- Fixed hollow post on which a camera head turns.
- Datum: the upper face of the base's roof, on the pan axis; up is positive.
- Roof: 3 mm thick, with a 24 mm hole and four countersunk M3 holes on a 34 mm circle. Below it is a space 80 mm across and 40 deep. No water may pass between roof and post.
- Shaft seal: for a 24 mm shaft, from 3 to 7 mm; it turns with the head.
- Bearing: 20 mm bore, from 7 to 17 mm; it must carry the head's weight down into the post.
- Worm wheel: 20 mm bore, from 17 to 43 mm, held by an M4 set screw at 24 mm.
- Cable: a plug 10 mm across must pass; a 12 mm slip ring enters the top by 22 mm.
- Loads: 3.7 kg of head; 3 N m of torque at most.
- Outdoors. Required yearly: 2,400.

A seal lip runs on this post outdoors, so rust would ruin it. Stainless 303 resists that without plating, which would change the fits, and it turns well.

The diameters step down from below, so everything slides on from the top. A 44 mm flange, 6 mm thick, bears under the roof and has four M3 threads. Above it, a 23.9 mm length centres the post in the roof and then serves as the seal's track. Its end, at 7 mm, is the shoulder on which the bearing's inner ring sits and passes the weight down.

The groove at roof height has a 21.6 mm floor. A 1.5 mm O-ring has 1.2 mm of room there, a squeeze of 20 %. It shuts only the 24 mm hole: the four screws lie outside it, and water that crept past their heads would run out between roof and flange. So the screw heads are bedded in silicone sealant all round their countersinks. That is done before the camera head goes on and covers them, and the surplus is wiped off flush, as the camera head turns only 3 mm above the roof. A screw that has been undone is bedded afresh.

The upper 20 mm journal ends with the worm wheel at 43 mm. A flat takes the set screw, so its burr can't jam the wheel. The 12 mm bore passes the plug; torsion at 3 N m is only about 2 MPa.

CAD program (build123d, mm):

```python
"""Pan spindle. It stands upright; z counts from the floor under the robot, with the head lowered, so the brief's datum is z = 824 (BASE_TOP).
HOUSING_LOW is the underside of the head's housing, which turns round the post."""

from math import cos, radians, sin
from build123d import *

WALL = 3
BASE_TOP = 824
HOUSING_LOW = 830
FLAT_W = 6
HUB_BORE = 24
HEAD_BEARING = (20, 32, 10)
HUB_PCD = 34
HEAD_BORE = 12
SHAFT_FLAT = 9.2
SHAFT_SEAL = (24, 30, 4)
CUP_FLANGE_T = 3
BEARING_AT = SHAFT_SEAL[2] - CUP_FLANGE_T  # from the housing's outer face
BEARING_END = BEARING_AT + HEAD_BEARING[2]
SPINDLE_TOP = 867
SPINDLE_GROOVE = (21.6, 2)
SLIP = 0.02
ON_BASE = (Align.CENTER, Align.CENTER, Align.MIN)
BOTH = (-1, 1)


def circle_of(d, count, start=0):
    return [(d / 2 * cos(radians(start + k * 360 / count)), d / 2 * sin(radians(start + k * 360 / count))) for k in range(count)]


def outline(points, plane=Plane.XY):
    """A polygon; a third number rounds that corner."""
    turn = sum(a[0] * b[1] - a[1] * b[0] for a, b in zip(points, [*points[1:], points[0]]))
    with BuildSketch(plane) as sketch:
        Polygon(*[p[:2] for p in (points if turn > 0 else points[::-1])], align=None)
        for p in points:
            if len(p) > 2 and p[2]:
                fillet(sketch.vertices().sort_by_distance((p[0], p[1], 0))[0], p[2])
    return sketch.sketch


def turned(profile, mode=Mode.ADD):
    """Revolves (radius, z) corners about z."""
    revolve(outline(profile, Plane.XZ), Axis.Z, mode=mode)


def rod(d, z0, z1, at=((0, 0),), plane=Plane.XY, mode=Mode.ADD):
    with Locations(*[plane.location * Pos(u, v, min(z0, z1)) for u, v in at]):
        Cylinder(d / 2, abs(z1 - z0), align=ON_BASE, mode=mode)


def bore(d, z0, z1, at=((0, 0),), plane=Plane.XY):
    rod(d, z0, z1, at, plane, Mode.SUBTRACT)


def block(x0, x1, y0, y1, z0, z1, mode=Mode.ADD):
    with Locations(((x0 + x1) / 2, (y0 + y1) / 2, (z0 + z1) / 2)):
        Box(abs(x1 - x0), abs(y1 - y0), abs(z1 - z0), mode=mode)


def ring(inner, outer, z0, z1, mode=Mode.ADD):
    turned([(inner / 2, z0), (outer / 2, z0), (outer / 2, z1), (inner / 2, z1)], mode)


HUB_SCREWS = circle_of(HUB_PCD, 4, 45)
HUB_PILOT, HEAD_JOURNAL = HUB_BORE / 2 - 0.05, HEAD_BEARING[0] - SLIP


def spindle_profile():
    under, shoulder, journal = BASE_TOP - WALL, HOUSING_LOW + BEARING_AT, HEAD_JOURNAL / 2
    return [(22, under - 6), (22, under), (HUB_PILOT, under), (HUB_PILOT, shoulder - 0.8), (HUB_PILOT - 0.4, shoulder), (journal, shoulder),
            (journal, SPINDLE_TOP - 0.7), (journal - 0.7, SPINDLE_TOP)]


SET_SCREW_AT = 7  # from the nose of a worm wheel
SPINDLE_SEAL_SPAN = [BASE_TOP - WALL / 2 + way * SPINDLE_GROOVE[1] / 2 for way in BOTH]
SPINDLE_FLAT_Z = HOUSING_LOW + BEARING_END + SET_SCREW_AT

with BuildPart() as spindle:
    turned([(HEAD_BORE / 2, BASE_TOP - WALL - 6), *spindle_profile(), (HEAD_BORE / 2, SPINDLE_TOP)])
    ring(SPINDLE_GROOVE[0], HUB_BORE, *SPINDLE_SEAL_SPAN, Mode.SUBTRACT)
    bore(3, BASE_TOP - WALL - 6, BASE_TOP - WALL, HUB_SCREWS)  # M3; they lie outside the O-ring, so the screws' heads are bedded in sealant
    block(SHAFT_FLAT, 11, -8, 8, SPINDLE_FLAT_Z - FLAT_W / 2, SPINDLE_FLAT_Z + FLAT_W / 2, Mode.SUBTRACT)

result = spindle.part
```
